- Backbone of a belt-driven linear axis, filling the 670 mm between two end blocks. Heights are from the bed, y from the middle.
- Inner guide rail: 15 wide, underside at 25, y = 0; M3 screws into a 6 × 3 strip below.
- Master rail: 12 wide, lying on the front flank, back at y = −30, centre at 36.5; the same strip behind.
- Carriage parts pass inside: 40 wide from 33 to 47.5, 38 wide up to 56.6, then an 18 wide neck out of the top. The slider's underside is at 61.
- Belt, 25 wide: upper back at 56.3, lower run from 12.7 to 16.5.
- End blocks: M5 screws at y ±24, height 6; 3 mm dowels at ±24.5, height 54.5.
- Sliding nuts: M5 below at y ±12; M3 on the back flank at 44.7, M4 at 16.7.
- Loads: 2.2 kN belt compression; 1 kN runner uplift, 3 kN in an end-stop hit.
- Carton dust; 400 a year.

Nearly everything here runs the full length, so I extrude it in 6063-T6 and let the die make the channels. A die can't hold a guide's straightness, so both rail seats and a shoulder under the master rail are milled in one set-up. The shoulder stands 1.5 mm out from the seat and takes that rail's downward load.

The inner room is 44 mm wide, 2 mm clear of the carriage each side, and narrows to 40 mm beside the upper parts. The mouth is 20 mm, so the 25 mm belt closes it from below; the lips end at 57.4 mm, 1.1 mm above the belt. The lower run has its own closed passage, 40 × 8 mm.

The side walls are 7 mm, with 2 mm left behind the M3 nut slot. Two 4.2 mm ports come out of the die at the M5 tap's core size and need only tapping, 16 mm deep. The dowel holes sit in the solid top corners, 4.5 mm from the wall's outer and inner faces.

The part in CadQuery (millimetres):

```python
"""Profile."""

import cadquery as cq

CORE = {3: 2.5, 4: 3.3, 5: 4.2}  # tap drills
LEAD_IN, EDGE_BREAK = 0.5, 0.3
REAM_ROOM = 0.8
LENGTH, WIDTH, HEIGHT = 670, 58, 60
TOP_RADIUS, FOOT_RADIUS = 2, 1
MOUTH_W, RECESS_W, RECESS_DEPTH = 20, 33, 1
LIP_Z = 57.4  # underside of the lips; nothing in the profile touches the belt
ROOM_W, ROOM_FLOOR, ROOM_SHOULDER_Z, ROOM_CHAMFER = 44, 20.5, 48, 2  # room for the inner runners and the belt clamps
RETURN_W, RETURN_Z = 40, (9.3, 17.3)  # passage of the belt's lower run
SEAT_W, SEAT_Z = 19, 25  # seat of the inner rail, the follower: it floats 0.45 each way on its screws until the carriage has lined it up
SIDE_SEAT_H, SIDE_RAIL_Z = 1, 36.5
DATUM_OUT, DATUM_T = 1.5, 2  # the side rail is the master and lies on this shoulder, milled in one set-up with both seats
RAIL_SLOT = (3.4, 1.5, 6.4, 3.8)  # T-slots: opening, lip, width, depth; this one takes a nut strip
SENSOR_SLOT, SENSOR_SLOT_Z = (3.4, 1.5, 5.8, 3.5), 44.7  # for ISO 4032 M3 nuts
SIDE_SLOT, SIDE_SLOT_Z = (6.2, 1.8, 10.5, 4.2), 16.7  # for slot-6 T-nuts
BASE_SLOT, BASE_SLOT_PITCH = (5.3, 2, 8.5, 4.5), 24  # for DIN 557 M5 square nuts
TIE_Y = 24
TIE_Z = 6
TIE_THREAD = 16
DOWEL_Y = 24.5
DOWEL_Z = 54.5
DOWEL_D = 3
DOWEL_HOLE = 8.5
DOWEL_FIT = 0.02  # under size in the piece that keeps the dowel, over size in the other
RAIL_12 = (12, 8, 25, 26)
SIDE_SEAT_Y = WIDTH / 2 + SIDE_SEAT_H


def section():
    """The plane of the section, at the profile's -x end."""
    return cq.Workplane("YZ", origin=(-LENGTH / 2, 0, 0))


def bar(width, bottom, height, y=0):
    """A full-length bar that stands on z = bottom."""
    return section().center(y, bottom + height / 2).rect(width, height).extrude(LENGTH)


def t_slot(size, at, turn):
    """A full-length T-slot cutter; it opens upward when turn is 0."""
    opening, lip, width, depth = size
    half = [(opening / 2, 1), (opening / 2, -lip), (width / 2, -lip), (width / 2, -lip - depth)]
    return (
        section()
        .transformed(rotate=(0, 0, turn), offset=(at[0], at[1], 0))
        .polyline([(-x, y) for x, y in half] + half[::-1])
        .close()
        .extrude(LENGTH)
    )


datum_z, narrow = SIDE_RAIL_Z - RAIL_12[0] / 2, ROOM_W / 2 - ROOM_CHAMFER
room = [
    (RECESS_W / 2, HEIGHT + 1), (RECESS_W / 2, HEIGHT - RECESS_DEPTH), (MOUTH_W / 2, HEIGHT - RECESS_DEPTH),
    (MOUTH_W / 2, LIP_Z), (narrow, LIP_Z), (narrow, ROOM_SHOULDER_Z + ROOM_CHAMFER),
    (ROOM_W / 2, ROOM_SHOULDER_Z), (ROOM_W / 2, SEAT_Z), (narrow, SEAT_Z - ROOM_CHAMFER),
    (narrow, ROOM_FLOOR), (SEAT_W / 2, ROOM_FLOOR), (SEAT_W / 2, SEAT_Z),
]

profile = (
    bar(WIDTH, 0, HEIGHT)
    .edges("|X and >Z").fillet(TOP_RADIUS)
    .edges("|X and <Z").fillet(FOOT_RADIUS)
    .union(bar(2 * SIDE_SEAT_H, datum_z - DATUM_T, DATUM_T + RAIL_12[0] - LEAD_IN, -WIDTH / 2))
    .union(bar(2 * (SIDE_SEAT_H + DATUM_OUT), datum_z - DATUM_T, DATUM_T, -WIDTH / 2))  # datum shoulder
    .cut(section().polyline([(-y, z) for y, z in room] + room[::-1]).close().extrude(LENGTH))
    .cut(bar(RETURN_W, RETURN_Z[0], RETURN_Z[1] - RETURN_Z[0]).edges("|X").fillet(1.5))
)

for slot, places in (
    (RAIL_SLOT, [((0, SEAT_Z), 0), ((-SIDE_SEAT_Y, SIDE_RAIL_Z), 90)]),
    (SENSOR_SLOT, [((s * WIDTH / 2, SENSOR_SLOT_Z), -90 * s) for s in (-1, 1)]),
    (SIDE_SLOT, [((s * WIDTH / 2, SIDE_SLOT_Z), -90 * s) for s in (-1, 1)]),
    (BASE_SLOT, [((s * BASE_SLOT_PITCH / 2, 0), 180) for s in (-1, 1)]),
):
    for at, turn in places:
        profile = profile.cut(t_slot(slot, at, turn))

# screw ports, at the M5 tap's core size
ties = [(-TIE_Y, TIE_Z), (TIE_Y, TIE_Z)]
profile = profile.cut(section().pushPoints(ties).circle(CORE[5] / 2).extrude(LENGTH))

dowel_d = DOWEL_D + DOWEL_FIT
for end in ("<X", ">X"):
    profile = (
        profile.faces(end).workplane(origin=(0, 0, 0))
        .pushPoints(ties)
        .hole(5, TIE_THREAD)
        .faces(end).workplane(origin=(0, 0, 0))
        .pushPoints([(-DOWEL_Y, DOWEL_Z), (DOWEL_Y, DOWEL_Z)])
        .cskHole(dowel_d, dowel_d + 2 * EDGE_BREAK, 90, DOWEL_HOLE + REAM_ROOM)
    )

result = profile
```
